- Output shaft of a slim servo: 0.36 N m at stall, ±90 degrees, 30,000 a year. Z is height above the servo's base; angles are from +X at neutral.
- Driven by a pinion: module 0.3, 11 teeth, shift +0.5, axis 6.15 mm toward -X, z 20.5 to 23.5. Ratio 30:11.
- Bearings: 3 mm bore, z 12.7 to 15.2, 57 N; 6.35 mm bore, z 23.75 to 26.93, 154 N. The upper one is fitted over the top end.
- Horn: 25-tooth spline, 5.96 over the teeth, 5.4 at the roots, up to z 31.7. Its M2.5 screw reaches down to z 26.6.
- A sensor shaft enters from below to z 14.6: 2 mm, slit, 1.5 over a flat facing +X. It must follow without play.
- Fixed stops: top at z 18, inner radius 3.25, faces 1.2 mm to the -X side of the axis.
- An 8.4 mm wheel turns on the pinion's axis, z 16.4 to 17.3, and an 8.1 mm wheel above it, z 18.8 to 20.5.
- Side walls stand 9.5 mm apart, and 8.8 mm below z 18.

One piece carries wheel, spline, journals and stop fin, so no joint lies in the torque path. It is metal injection moulded in 16MnCr5, then tapped, hardened at the wheel and ground on both journals.

The wheel has 30 teeth over a 2.9 mm face and is 9.3 mm across, just inside the walls. The journals are ground to 2.995 and 6.345 mm, a push fit in the bearings. The neck above is 5.98 mm, so the upper bearing slides over it.

The shank starts at 3.45 mm and passes the 8.4 mm wheel with about 0.2 mm to spare. A 2.4 mm thick fin reaches 4.2 mm radius and meets the stops at 90 degrees each way.

The lower end has a D socket 0.03 mm under the sensor shaft on the round and 0.06 mm under it across the flat. The shaft's slit closes, which takes out the play. Fin, flat and one spline tooth all point along +X.

The part in build123d (millimetres):

```python
"""Output gear."""

from collections import namedtuple
from math import acos, cos, pi, radians, sin, tan
from build123d import *

DRAFT = 0.5
TOP_SEAM = 17.4
LIP_HIGH = 0.6
LEAD_IN, LEAD_ANGLE = 0.3, 30
LEAD_WIDE = LEAD_IN * tan(radians(LEAD_ANGLE))
DECK = 15.2
STOP_TOP = TOP_SEAM + LIP_HIGH
Stage = namedtuple("Stage", "module pinion wheel z face backlash")
STAGES = [
    Stage(0.2, 9, 37, 15.4, 0.8, 0.04),
    Stage(0.2, 10, 41, 16.4, 0.9, 0.04),
    Stage(0.2, 12, 39, 17.5, 1.1, 0.04),
    Stage(0.3, 8, 26, 18.8, 1.7, 0.03),
    Stage(0.3, 11, 30, 20.7, 2.9, 0.02),
]  # 486 : 1
PRESSURE_ANGLE = 20
SHIFT, TOPPING = 0.5, 0.1  # in modules: pinions are shifted out and wheels in; the pinions' tips are cut back to keep a land
END_PLAY = 0.05
UPPER_BEARING, UPPER_BEARING_Z = (6.35, 9.525, 3.175), 23.75  # R168ZZ passes the spline; static rating 170 N, against 110 to 150 N at stall
LOWER_BEARING = (3, 6, 2.5)  # MR63ZZ; 74 N, against 56 N
LOWER_BEARING_Z = DECK - LOWER_BEARING[2]
UPPER_SEAT_Z = UPPER_BEARING_Z + UPPER_BEARING[2] + END_PLAY
JOURNAL_PLAY = 0.005
SHANK_D, COLLAR_D = 3.45, 7.1
SPLINE_TEETH, SPLINE_D, SPLINE_ROOT, SPLINE_Z, SHAFT_END = 25, 5.96, 5.4, 28.8, 31.7  # Futaba 25T servo spline
TAPPED_D, TAPPED_PITCH, TAPPED_DEEP, DRILLED_DEEP = 2.5, 0.45, 6, 7.4
FIN_R, FIN_THICK, FIN_Z = 4.2, 2.4, 15.5
SOCKET_DEEP, SOCKET_PRESS, SOCKET_GRIP = 2.2, 0.03, 0.06  # D socket: so much under the potentiometer's shaft on the round, and over the flat, where its slit gives
POT_SHAFT = 2
POT_FLAT = 1.5


def level(z):
    return Plane.XY.offset(z)


def polar(r, angle):
    return r * cos(angle), r * sin(angle)


def lean(height):
    """What a drafted wall moves in over that height."""
    return height * tan(radians(DRAFT))


def d_outline(d, over_flat):
    """A round with a flat toward +X."""
    with BuildSketch() as plan:
        Circle(d / 2)
        with Locations((over_flat - d / 2, 0)):
            Rectangle(d, d, align=(Align.MIN, Align.CENTER), mode=Mode.SUBTRACT)
    return plan.sketch


def tip_diameter(module, teeth, shift):
    return module * (teeth + 2 + 2 * shift - 2 * TOPPING * (shift > 0))


def gear_outline(module, teeth, shift, backlash):
    """Involute teeth with rounded roots, one of them on +X."""
    alpha = radians(PRESSURE_ANGLE)
    pitch, tip = module * teeth / 2, tip_diameter(module, teeth, shift) / 2
    base, root = pitch * cos(alpha), pitch + (shift - 1.25) * module
    foot = root + 0.2 * module
    start = max(base, foot)
    thick = module * (pi / 2 + 2 * shift * tan(alpha)) - backlash / 2

    def half(r):
        roll = acos(min(base / r, 1))
        return thick / (2 * pitch) + tan(alpha) - alpha - tan(roll) + roll

    radii = [start + (tip - start) * (k / 4) ** 1.5 for k in range(5)]
    with BuildSketch() as plan:
        with BuildLine():
            for k in range(teeth):
                mid, step = 2 * pi * k / teeth, 2 * pi / teeth
                for side in (-1, 1):
                    Spline(*[polar(r, mid + side * half(r)) for r in radii])
                    if start > foot:
                        Line(polar(foot, mid + side * half(start)), polar(start, mid + side * half(start)))
                ThreePointArc(polar(tip, mid - half(tip)), polar(tip, mid), polar(tip, mid + half(tip)))
                ThreePointArc(polar(foot, mid + half(start)), polar(root, mid + step / 2), polar(foot, mid + step - half(start)))
        make_face()
    return plan.sketch


def wheel_outline(stage):
    return gear_outline(stage.module, stage.wheel, -SHIFT, stage.backlash)


def spline_outline():
    """Vee teeth with lands at tip and root."""
    step = 2 * pi / SPLINE_TEETH
    tooth = [(SPLINE_ROOT, -0.4), (SPLINE_D, -0.12), (SPLINE_D, 0.12), (SPLINE_ROOT, 0.4)]
    with BuildSketch() as plan:
        Polygon(*[polar(d / 2, (k + at) * step) for k in range(SPLINE_TEETH) for d, at in tooth], align=None)
    return plan.sketch


def output_blank(stock):
    """Last wheel, both journals with their grinding stock, spline and stop fin in one piece. Fin, socket's flat and a tooth of the spline all point along +X."""
    stage = STAGES[4]
    lower, upper = ((bore - JOURNAL_PLAY) / 2 + stock for bore, _, _ in (LOWER_BEARING, UPPER_BEARING))
    neck = SPLINE_D / 2 + 0.01
    with BuildPart() as gear:
        with BuildSketch(Plane.XZ):
            Polygon((0, LOWER_BEARING_Z), (lower - stock - LEAD_WIDE, LOWER_BEARING_Z), (lower, LOWER_BEARING_Z + LEAD_IN), (lower, DECK), (SHANK_D / 2, DECK),
                    (SHANK_D / 2 + lean(stage.z - DECK), stage.z), (COLLAR_D / 2, stage.z), (COLLAR_D / 2, UPPER_BEARING_Z), (upper, UPPER_BEARING_Z),
                    (upper, UPPER_SEAT_Z), (neck, UPPER_SEAT_Z + LEAD_IN), (neck, SPLINE_Z), (0, SPLINE_Z), align=None)
        revolve(axis=Axis.Z)
        extrude(level(stage.z) * wheel_outline(stage), stage.face)
        extrude(level(SPLINE_Z) * spline_outline(), SHAFT_END - SPLINE_Z)
        with BuildSketch(Plane.XZ):
            Polygon((SPLINE_ROOT / 2 - 0.1, SHAFT_END), (SPLINE_D / 2 + 0.1, SHAFT_END), (SPLINE_D / 2 + 0.1, SHAFT_END - 0.4), align=None)
        revolve(axis=Axis.Z, mode=Mode.SUBTRACT)
        with BuildSketch(level(FIN_Z)):
            Rectangle(2 * FIN_R, FIN_THICK - 2 * lean(STOP_TOP - FIN_Z), align=(Align.MIN, Align.CENTER))
            Circle(FIN_R, mode=Mode.INTERSECT)
        extrude(amount=stage.z - FIN_Z, taper=-DRAFT)
        # D socket, which squeezes the potentiometer's slit shaft and so turns it without play
        extrude(level(LOWER_BEARING_Z) * d_outline(POT_SHAFT - SOCKET_PRESS, POT_FLAT - SOCKET_GRIP), SOCKET_DEEP, mode=Mode.SUBTRACT)
        chamfer(gear.faces().sort_by(Axis.Z)[0].inner_wires()[0].edges(), 0.1)
    return gear.part


drill = (TAPPED_D - TAPPED_PITCH) / 2
with BuildPart() as gear:
    add(output_blank(0))
    with BuildSketch(Plane.XZ):
        Polygon((0, SHAFT_END), (TAPPED_D / 2, SHAFT_END), (TAPPED_D / 2, SHAFT_END - TAPPED_DEEP), (drill, SHAFT_END - TAPPED_DEEP),
                (drill, SHAFT_END - DRILLED_DEEP), (0, SHAFT_END - DRILLED_DEEP - drill * tan(radians(31))), align=None)
    revolve(axis=Axis.Z, mode=Mode.SUBTRACT)

result = gear.part
```
